- The front cross member at the bottom of a steel frame that carries a plasma chamber. It joins the two base rails and stands on two levelling feet.
- Datum: the machine's centre line and the floor; x to the right.
- Base rails: inner faces at x = ±220, from 70 to 110 high. The sill is level with them above and below.
- Feet: M20 studs on the middle line at x = ±155, in threaded bushes 27.9 mm across and 40 mm long through the sill. Lock nuts bear on it from below.
- A matching unit in a sheet box stands on the top face, over the left bush too. Its M6 screws come down on that line at x = −185 and 65, through 3 mm of sheet.
- Load: about 1 kN upward from each foot, estimated from 370 kg on the whole frame.
- Indoor use; 40 a year.

This is a short beam, pushed up near both ends and held by the base rails. I saw it 440 mm long from 40 x 40 x 3 mm hollow section in S235, so that it lies level with the rails to which it is welded.

Each foot stands 65 mm from the rail's face, so the moment is 1000 N x 65 mm = 65 N m. The 28 mm holes for the bushes take most of the top and bottom walls there. Even without counting the bushes, about 2100 mm³ of section modulus remain, and the stress is 31 MPa.

The holes go through both walls, so each bush can be welded above and below. The upper welds must be dressed flush, or the matching unit would rock on the left one. So must the lower ones, as the lock nuts are 30 mm across flats and would seat on the beads. Its screws take M6 threads in the 3 mm top wall, enough for a standing box. The sill is coated with the frame.

CAD program (CadQuery, mm):

```python
"""Front sill; the origin is its middle, on the machine's centre line and 90 mm above the floor."""

import cadquery as cq

FRAME_X, FRAME_TUBE, FRAME_WALL = 300, 40, 3
BASE_RAIL_W = 80
JACK_BUSH = 28
FRONT_FEET = [(-155, 0), (155, 0)]
MATCH_X = -60
MATCH_FOOT_SCREWS = [(MATCH_X - 125, 0), (MATCH_X + 125, 0)]

LENGTH = 2 * (FRAME_X - BASE_RAIL_W)
BORE = FRAME_TUBE - 2 * FRAME_WALL


def sill():
    tube = (
        cq.Workplane("XY")
        .box(LENGTH, FRAME_TUBE, FRAME_TUBE)
        .edges("|X")
        .fillet(FRAME_WALL)
        .cut(cq.Workplane("XY").box(LENGTH, BORE, BORE))
    )
    screw_holes = cq.Workplane("XY").pushPoints(MATCH_FOOT_SCREWS).circle(6 / 2).extrude(FRAME_TUBE)
    return tube.cut(screw_holes)


bush_holes = cq.Workplane("XY").pushPoints(FRONT_FEET).circle(JACK_BUSH / 2).extrude(FRAME_TUBE, both=True)
member = sill().cut(bush_holes)

result = member
```
